A gesture arm on a reception robot shows a thin line of light all round an opaque oval inlay. This plate lies between the arm's flat face and the inlay, and brings the light to that edge. Positions run down the arm from the shoulder axis.

The inlay reaches from −45 to 280 mm and is 98 mm wide at 40 mm, its widest place. Its two 2.5 mm pegs, on the centre line at 30 and 256 mm, go through the plate and 2.5 mm into the arm; they are 5.5 mm long. Light enters from behind through a slot 30 mm wide, from 89 to 225 mm. The arm's face has a small moulding stub at 157 mm, 24 mm to one side. The plate carries no load, works indoors, and must come off to reach screws beneath. Two per robot make 1,200 a year.

Opal acrylic scatters the light that enters behind the inlay, so that some of it leaves at the edge. A flat outline with a few holes needs no mould: the plate is laser cut from 3 mm sheet. That thickness is also what the pegs leave, 5.5 mm less the 2.5 mm that enter the arm.

The outline follows the inlay's with 2 mm added all round, which is the line that visitors see. The plate is therefore about 329 mm long and 102 mm wide.

The upper peg has a 2.7 mm hole. The lower one has a slot, 4.5 × 2.7 mm, along the arm, so the plate still goes on when the inlay has shrunk a little more or less.

An 8 mm hole clears the stub, so the plate lies flat. A second one mirrors it on the other side, so it doesn't matter which face is up.

The part in CadQuery (millimetres):

```python
"""Arm light plate."""

import math
import cadquery as cq


def sin(degrees):
    return math.sin(math.radians(degrees))


def cos(degrees):
    return math.cos(math.radians(degrees))


GATE_RELIEF = 8  # a piece that seats on a gated face has this hole over the gate's vestige
INLAY_ROWS = [(0, 49, -45, 40, 280, 2.3, 2.2, 0), (2.5, 45, -38, 40, 268, 2.3, 2.2, 0), (5, 34, -21, 45, 232, 2.2, 2.2, 0), (6.8, 18, 10, 60, 170, 2, 2, 0)]
LIGHT_RIM, LIGHT_T = 2, 3  # the opal plate shows so far round an inlay
PEG_HOLE = 2.7
PEG_SLOT = 4.5
INLAY_PEGS = [(0, 30), (0, 256)]
ARM_STRIP = (157, 136)


def ring_point(row, angle):
    """The point of a row's outline that lies at that angle round its middle."""
    z, half, front, mid, back, full_front, full_back, slope = row
    depth, full = (mid - front, full_front) if sin(angle) < 0 else (back - mid, full_back)
    reach = (abs(cos(angle)) ** full + abs(sin(angle)) ** full) ** (-1 / full)
    return cq.Vector(half * reach * cos(angle), mid + depth * reach * sin(angle), z)


def ring(row, rim, count=48):
    """Points round the outline of a row, so far outside it."""
    points = []
    for i in range(count):
        angle = 90 + 360 * i / count
        along = (ring_point(row, angle + 0.5) - ring_point(row, angle - 0.5)).normalized()
        outward = along.cross(cq.Vector(0, 0, 1))
        points.append(ring_point(row, angle) + outward * rim)
    return points


ARM_GATE = (ARM_STRIP[0], 24)

outline = ring(INLAY_ROWS[0], LIGHT_RIM)
plate = (
    cq.Workplane("XY")
    .spline(outline, periodic=True, parameters=list(range(len(outline) + 1)), makeWire=True)
    .extrude(LIGHT_T)
)

# A hole locates the inlay's upper peg; the lower one lies in a slot, which takes up the mouldings' shrinkage.
peg_holes = (
    cq.Workplane("XY")
    .pushPoints(INLAY_PEGS[:1])
    .circle(PEG_HOLE / 2)
    .extrude(LIGHT_T)
)
peg_slot = (
    cq.Workplane("XY")
    .pushPoints(INLAY_PEGS[1:])
    .slot2D(PEG_SLOT, PEG_HOLE, 90)
    .extrude(LIGHT_T)
)
gate_holes = (
    cq.Workplane("XY")
    .pushPoints([(side * ARM_GATE[1], ARM_GATE[0]) for side in (1, -1)])  # it goes on either way up
    .circle(GATE_RELIEF / 2)
    .extrude(LIGHT_T)
)

result = plate.cut(peg_holes).cut(peg_slot).cut(gate_holes)
```
